Joins a robot joint's gear to the next link. Datum: the link's mouth, z = 0; the gear lies toward +z. In mm:
- Link: bore 138, 10.5 deep, then open at 134; sixteen radial M4 screws at z −5; a 4 wide key slot midway between two of them sets the angle.
- Gear's output ring: 110 diameter, face at z 3, twelve M5 × 30 screws on a 100 circle, threaded from 14 behind that face.
- Shaft bearing: 47 outside, z −4 to 3.
- Wire tube on the axis, 22.45 diameter, turns with the flange.
- Joint housing, which turns against this part: bore 142 from z 3.
- Rubber wiper against dust: bore 144.1, foot 1.2 high, bonded round this part from z 0; its lip rubs on the housing's face at z 3.
- Grease must stay in the gear, dust outside.
- Torque 460 N·m at starts and stops.
- Low mass; 2,000 a year.

Everything that this flange centres is round and on one axis: link, gear ring, bearing and tube. It is therefore turned, from 6061-T6, which is light and holds threads.

A spigot of 137.95 mm fills the link's bore. On the other side a 110 mm recess, 3 mm deep, centres the gear ring, and the bearing seat is 0.3 mm deeper than the bearing, so the gear's tolerances don't load it.

Twelve counterbored holes leave 7.8 mm of metal under the M5 heads, and the screws enter the gear's threads by 8.2 mm. At 460 N·m each takes 460 / 0.05 / 12 = 770 N. The sixteen radial M4 threads take about 420 N each, and a hole holds the 4 mm key pin.

Two O-ring grooves keep the grease in, one in the face under the gear ring and one round the bearing. The rim enters the housing's bore with 0.5 mm of gap. That gap alone would let dust in, so a 144 mm collar beside it carries the wiper.

The part in CadQuery (millimetres):

```python
"""Large output flange."""

import cadquery as cq

PLAY = 0.05
PIN_PRESS = 0.02
LEAD_IN = 0.4
CLEARANCE_HOLE = {2: 2.4, 3: 3.4, 4: 4.5, 5: 5.5, 6: 6.6, 10: 11}
PITCH = {2: 0.4, 3: 0.5, 4: 0.7, 5: 0.8, 6: 1, 10: 1.5}
CAP_HEAD = {2: 3.8, 3: 5.5, 4: 7, 5: 8.5, 6: 10, 10: 16}


def o_ring_groove(bore, cord):
    """Radius of the cord's middle, and width and depth of its groove."""
    return (bore + cord) / 2, cord + 0.5, round(0.77 * cord, 2)


BAND_SCREW_ANGLE = 90
KEY_D, KEY_L, KEY_PROUD, KEY_ANGLE = 4, 8, 3.4, 270  # the key pin clocks each link, and is the joint's zero

# the mouth of the link that the spigot enters
port_bore, port_depth, port_screw, port_count = 138, 10, 4, 16
thread_l = 2 * port_screw - 0.5

journal = 35
bearing_d = journal + 12
tube_d = 23

gear_d = 142  # catalogue sizes of the hat-type strain wave gear, from here to spline_circle
spline_d = 110
spline_circle = 100
face_ring = (86, 1.5)  # bore and cord of the O-ring under the circular spline
screw = 5
screws = 12

SEAM = 3
BEARING_W = 7
TUBE_HUB = 1.5
END_GAP = 0.3  # before the front bearing, so that the gear's tolerances don't load the pair
SEAT_CORD, SEAT_RING_Z = 1, SEAM - BEARING_W / 2  # the O-ring round the front bearing


def radial_hole(d, depth, angle):
    """A hole that goes in from the spigot's round wall."""
    return (
        cq.Workplane("YZ", origin=(port_bore / 2, 0, -port_depth / 2))
        .circle(d / 2)
        .extrude(-depth)
        .rotate((0, 0, 0), (0, 0, 1), angle)
    )


def output_flange_blank():
    c = LEAD_IN
    tube_r, seat_r, spigot_r, pilot_r = tube_d / 2 - 0.25, bearing_d / 2, (port_bore - PLAY) / 2, spline_d / 2
    hub_r, flange_r, rim_r = tube_r + 2.5, gear_d / 2 + 1, gear_d / 2 - 0.5
    hub_z, seat_z = -port_depth - TUBE_HUB, SEAM - BEARING_W
    return (
        cq.Workplane("XZ")
        .polyline([
            (tube_r, hub_z),
            (hub_r - c, hub_z), (hub_r, hub_z + c),
            (hub_r, -port_depth),
            (spigot_r - c, -port_depth), (spigot_r, -port_depth + c),
            (spigot_r, 0),
            (flange_r, 0),
            (flange_r, SEAM - 0.5 - c), (flange_r - c, SEAM - 0.5),
            (rim_r, SEAM - 0.5),
            (rim_r, SEAM + 3 - c), (rim_r - c, SEAM + 3),
            (pilot_r + c, SEAM + 3), (pilot_r, SEAM + 3 - c),
            (pilot_r, SEAM),
            (seat_r + c, SEAM), (seat_r, SEAM - c),
            (seat_r, seat_z - END_GAP),
            (seat_r - 2, seat_z - END_GAP),
            (seat_r - 2, seat_z - 1),
            (tube_r, seat_z - 1),
        ])
        .close()
        .revolve(360, (0, 0, 0), (0, 1, 0))
    )


def make_output_flange():
    """Two O-rings close the gear's grease room here: one under the circular spline, inside its screws, and one round the front bearing."""
    face_r, face_w, face_depth = o_ring_groove(*face_ring)
    _, seat_w, seat_depth = o_ring_groove(bearing_d, SEAT_CORD)

    face_groove = (
        cq.Workplane("XY", origin=(0, 0, SEAM - face_depth))
        .circle(face_r + face_w / 2)
        .circle(face_r - face_w / 2)
        .extrude(face_depth)
    )
    seat_groove = (
        cq.Workplane("XY", origin=(0, 0, SEAT_RING_Z - seat_w / 2))
        .circle(bearing_d / 2 + seat_depth)
        .extrude(seat_w)
    )
    flange = output_flange_blank().cut(face_groove).cut(seat_groove)

    places = cq.Workplane("XY", origin=(0, 0, -port_depth)).polarArray(spline_circle / 2, 0, 360, screws)
    flange = flange.cut(places.circle(CLEARANCE_HOLE[screw] / 2).extrude(port_depth + SEAM))
    places = cq.Workplane("XY", origin=(0, 0, -port_depth)).polarArray(spline_circle / 2, 0, 360, screws)
    flange = flange.cut(places.circle((CAP_HEAD[screw] + 0.5) / 2).extrude(screw + 0.2))

    # blind threads, with the tap drill going on past them
    for k in range(port_count):
        angle = BAND_SCREW_ANGLE + (k + 0.5) * 360 / port_count
        flange = flange.cut(radial_hole(port_screw, thread_l, angle))
        flange = flange.cut(radial_hole(port_screw - PITCH[port_screw], thread_l + 2 * PITCH[port_screw], angle))

    return flange.cut(radial_hole(KEY_D - PIN_PRESS, KEY_L - KEY_PROUD, KEY_ANGLE))


result = make_output_flange()
```
